A film bending tester needs a foot that ties a fixed stand to a motor stage which the operator resets by hand; twenty are needed a year, for dry laboratory benches. With x from the stand's back and y from the centreline, the stand's foot is 38 x 150 mm, with M5 threads at x 19, y -55, 0 and 55, and, for 4 mm pins, a hole at x 19, y -40 and a slot along y at x 19, y 40; the stage's plate, 214 x 180 and centred at x 223, slides 54 mm towards the stand and 24 away on a guideway 100 wide and 2.5 deep in its underside, and is held by M5 screws at x 158 and 258, y ±70; the bench has M5 threads at x 43 and 293, y ±75. Film pushes stand and stage apart with 30 N at 165 mm above the bench, where this part may add 0.075 mm of opening, and a stalled motor does so with 850 N at 80 mm.

Stiffness sets the thickness. Over the 120 mm from the stand to the first stage screws, 30 N on a 159 mm lever opens a 180 x 12 section by 0.05 mm at the top; 8 mm would give 0.17. At stall, 850 N x 74 mm over the section at the bench holes at x 43 makes about 16 MPa, which is little for 6061-T6.

I mill it from plate, 365 long, so that the stage's plate, ending at x 354 when fully out, stays on it. A rib 99.9 wide and 2 high guides that plate and leaves 0.5 mm above itself. The stage screws go into through threads; eight more at the same 50 mm pitch are spare.

Bench screws are sunk 5.5 deep, so the stage can slide over the pair at x 293. The stand's screws are sunk from below, so the foot lies flat. Its two pins are pressed into reamed holes. The faces are black anodised.

CAD program (build123d, mm):

```python
"""Base."""

from build123d import *

UP = (0, 0, 1)
DOWN = (0, 0, -1)
UNDER_FACE = (Align.CENTER, Align.CENTER, Align.MAX)
CLEARANCE = {3: 3.4, 4: 4.5, 5: 5.5}
COUNTERBORE = {3: 6, 4: 8, 5: 9.5}
SUNK = {3: 3.5, 4: 4.5, 5: 5.5}
DOWEL_PRESS = 3.98  # reamed: 0.01 to 0.03 tight on an m6 pin
EDGE = 0.5  # chamfer of the outer edges
LEAD_IN = 0.3
BASE_L, BASE_W, BASE_T, BASE_R = 365, 180, 12, 10
RIB_X0, RIB_X1, RIB_W, RIB_H, RIB_R = 91, 362, 99.9, 2, 2  # guides the slotted plate
SLOT_Y, BASE_HOLE_X, BASE_HOLE_PITCH = 70, 108, 50
BASE_TAPS = [(BASE_HOLE_X + k * BASE_HOLE_PITCH, y, BASE_T) for y in (-SLOT_Y, SLOT_Y) for k in range(6)]
BENCH_X, BENCH_SPAN, BENCH_Y = 43, 250, 75  # for M5 bench screws
BENCH_HOLES = [(x, y, BASE_T) for x in (BENCH_X, BENCH_X + BENCH_SPAN) for y in (-BENCH_Y, BENCH_Y)]
RISER_L = 38
RISER_SCREWS = [(RISER_L / 2, y, 0) for y in (-55, 0, 55)]
RISER_DOWELS = [(RISER_L / 2, y, 0) for y in (-40, 40)]


def on(points, way):
    return [Plane(p, z_dir=way).location for p in points]


def drilled(points, way, d, deep):
    with Locations(*on(points, way)):
        Cylinder(d / 2, deep, align=UNDER_FACE, mode=Mode.SUBTRACT)


def counterbored(points, way, size, through, sunk=None):
    drilled(points, way, CLEARANCE[size], through)
    drilled(points, way, COUNTERBORE[size], sunk or SUNK[size])


def seat(points, way, d, deep):
    """A fitted bore with its lead-in."""
    drilled(points, way, d, deep)
    with Locations(*on(points, way)):
        Cone(d / 2, d / 2 + LEAD_IN, LEAD_IN, align=UNDER_FACE, mode=Mode.SUBTRACT)


def rims(part, axis=Axis.Z):
    """The edges round the lowest and the highest face."""
    faces = part.faces().sort_by(axis)
    return faces[0].outer_wire().edges() + faces[-1].outer_wire().edges()


with BuildPart() as base:
    with BuildSketch():
        RectangleRounded(BASE_L, BASE_W, BASE_R, align=(Align.MIN, Align.CENTER))
    extrude(amount=BASE_T)
    chamfer(rims(base), EDGE)
    with BuildSketch(Plane.XY.offset(BASE_T)):
        with Locations((RIB_X0, 0)):
            RectangleRounded(RIB_X1 - RIB_X0, RIB_W, RIB_R, align=(Align.MIN, Align.CENTER))
    extrude(amount=RIB_H)
    chamfer(base.edges().group_by(Axis.Z)[-1], EDGE)
    drilled(BASE_TAPS, UP, 5, BASE_T)
    counterbored(BENCH_HOLES, UP, 5, BASE_T)
    counterbored(RISER_SCREWS, DOWN, 5, BASE_T)
    seat([(x, y, BASE_T) for x, y, _ in RISER_DOWELS], UP, DOWEL_PRESS, BASE_T)

result = base.part
```
